- Keeps fingers, hair and carpet threads out of a small belt drive on the end of a vacuum's brush unit.
- Datum: the roller's axis, at the flat end face that the guard sits on.
- Motor axis: 80.4 mm away, 72° up from straight back.
- Pulleys and shaft ends stand 16 mm out of the face. The belt runs at 20 mm radius round the roller's pulley.
- Round the motor, four screw heads of 7.6 mm sit on a 19 mm radius. They shift by 2 mm either way when the belt is tensioned.
- M4 threads in the face: 35 mm behind and 9.5 mm above the datum; 10 mm ahead and 67.5 mm above.
- The upper part of the face is the motor's plate. Under its rear corner a wedge is open to the inboard side: it begins 26 mm behind the datum and 45.5 mm above it, and is 11 mm high at the plate's rear edge, 55 mm behind.
- Room: 40 mm outward, and no lower than 26.5 mm below the axis. Next to the face, the sole plate's edge stands 2 mm out, with its top 25 mm below the axis.
- It comes off for belt changes. 200 a year.

The guard is a closed cup that follows the belt. I print it in ABS, because 200 a year doesn't pay for a mould and the load is only a hand's push.

Inside, it has a 22.5 mm radius round the roller's pulley, which leaves 2.5 mm to the belt. Round the motor the pulley is smaller, but the screw heads reach at most 19 + 3.8 + 2 = 24.8 mm at the end of their adjustment. The radius there is 25 mm, so the belt can be tensioned without trimming the guard.

The walls and roof are 2 mm thick. The cavity is 18 mm deep, 2 mm more than the shafts need. The lowest point is 24.5 mm below the roller's axis. That is inside the 26.5 mm limit and 0.5 mm clear of the sole plate's edge. A radius 0.5 mm larger would touch that edge and leave nothing for the print's tolerance.

Two lugs, 3 mm thick, reach the M4 threads on opposite sides of the belt. The upper screw's axis is only 3.95 mm from the wall, so the guard takes M4 cap screws: their 7 mm heads leave 0.45 mm. A 7.6 mm button head would leave 0.15 mm and could rub, because the screw can shift by 0.25 mm in its 4.5 mm hole. The cup prints roof down, so only the lugs need support.

The cup doesn't close the wedge under the motor's plate. At the cup's rear wall, 43 mm behind the datum, the wedge is 6 mm high, and hair and threads can still reach the belt through it. A web on the cup can't fill the wedge to its tip, which lies inside the belt's loop, because the guard goes on over the belt. So I ask the plate's designer to bring the plate straight down to the top of the brush unit, as far back as 45 mm behind the datum. The cup's rear wall then stands on the plate there. Until the plate has that, the guard doesn't keep hair and threads out.

CAD program (CadQuery, mm):

```python
"""Belt guard. Its origin is the datum; x points to the motor's axis and z out of the face.

The positions below are the robot's: x to its left, y to its back, z up from the floor.
"""

import math
import cadquery as cq

LEFT = (1, 0, 0)
CLEAR = {3: 3.4, 4: 4.5, 5: 5.5, 6: 6.6}  # clearance holes, ISO 273
ROLLER_D = 68
ROLLER_Y = -350
BRISTLE_BITE = 1.5
ROLLER_Z = ROLLER_D / 2 - BRISTLE_BITE
DECK_HALF = 215
GUARD_SCREW = [(-315, 42), (-360, 100)]
BELT_CENTRES = 80.4
BELT_ANGLE = 72

BELT_WAY = (0, math.cos(math.radians(BELT_ANGLE)), math.sin(math.radians(BELT_ANGLE)))
BELT = cq.Plane(origin=(DECK_HALF, ROLLER_Y, ROLLER_Z), xDir=BELT_WAY, normal=LEFT)
GUARD_SCREWS = [cq.Vector(DECK_HALF + 3, y, z) for y, z in GUARD_SCREW]


def belt_outline(large, small):
    """Round the two pulleys."""
    a = math.acos((large - small) / BELT_CENTRES)
    spot = lambda x, r, s: (x + r * math.cos(a), s * r * math.sin(a))
    return (
        cq.Workplane("XY")
        .moveTo(*spot(0, large, 1))
        .threePointArc((-large, 0), spot(0, large, -1))
        .lineTo(*spot(BELT_CENTRES, small, -1))
        .threePointArc((BELT_CENTRES + small, 0), spot(BELT_CENTRES, small, 1))
        .close()
    )


screws = [BELT.toLocalCoords(at) for at in GUARD_SCREWS]

guard = belt_outline(24.5, 27).extrude(20)  # 0.5 clear of the sole plate's edge
for at in screws:
    tab = (
        cq.Workplane("XY")
        .box(12, abs(at.y) + 6, 3, centered=(True, True, False))
        .edges("|Z")
        .fillet(3)
        .translate((at.x, (at.y + math.copysign(6, at.y)) / 2, 0))
    )
    guard = guard.union(tab)
guard = guard.cut(belt_outline(22.5, 25).extrude(18))
guard = guard.cut(
    cq.Workplane("XY")
    .pushPoints([(at.x, at.y) for at in screws])
    .circle(CLEAR[4] / 2)
    .extrude(4)
)

result = guard
```
